This is the open towel shelf of a bathroom vanity, between four steel legs.

- Datum: the shelf's centre, at the top of the two rails that carry it.
- The rails run left to right, 20 mm wide, with centres 235 mm before and behind the datum; their outer faces are 490 mm apart.
- The legs' facing surfaces are 1,166 mm apart.
- M6 bolts rise 9.5 mm above each rail at 174.5 and 523.5 mm to both sides of the middle.
- All four edges receive a glued 1 mm wood-grain band.
- The wall is 273 mm behind the datum, with skirting up to 20 mm thick.
- Load: 20 kg, spread.
- Damp air, wet towels; the top face is in full view.
- 2,000 a year.

Strength hardly matters here: 200 N across a 470 mm span gives 11.8 Nm, under 0.3 MPa in a 15 mm board. The fixings set the thickness. Barbed M6 inserts go into 9 mm bores, 12 mm deep, from below. That leaves 3 mm of board above them, so the top face stays whole.

The material is veneered plywood, sawn, bored on the router and lacquered against damp. I saw it to 1,160 x 492 mm, and the bands bring it to 1,162 x 494 mm. That leaves 2 mm to the legs at each end, and the shelf covers the rails with 2 mm over at front and rear. Its rear edge stays 26 mm from the wall, clear of the skirting.

Eight bores, four over each rail, follow the bolts.

The model, in OpenSCAD:

```openscad
// Shelf.

$fn = 96;

SIDES = [-1, 1];
BASE_W = 1206;
TUBE = 20;
SHELF_T = 15;
BASE_D = 490;
LEG_Y = (BASE_D - TUBE) / 2;
RAIL_L = BASE_W - 2 * TUBE;
SHELF_L = RAIL_L - 4;
SHELF_D = BASE_D + 4;
BOLT_PITCH = 349;
SHELF_BOLTS = [for (k = [0:3]) (k - 1.5) * BOLT_PITCH];
INSERT_PILOT = 9;
FACE_BORE = 12;
BAND = 1;
eps = 0.01;

module pilots() {
    for (x = SHELF_BOLTS, s = SIDES)
        translate([x, s * LEG_Y, -eps])
            cylinder(d = INSERT_PILOT, h = FACE_BORE + eps);
}

module shelf() {
    difference() {
        translate([0, 0, SHELF_T / 2])
            cube([SHELF_L - 2 * BAND, SHELF_D - 2 * BAND, SHELF_T], center = true);
        pilots();
    }
}

shelf();
```
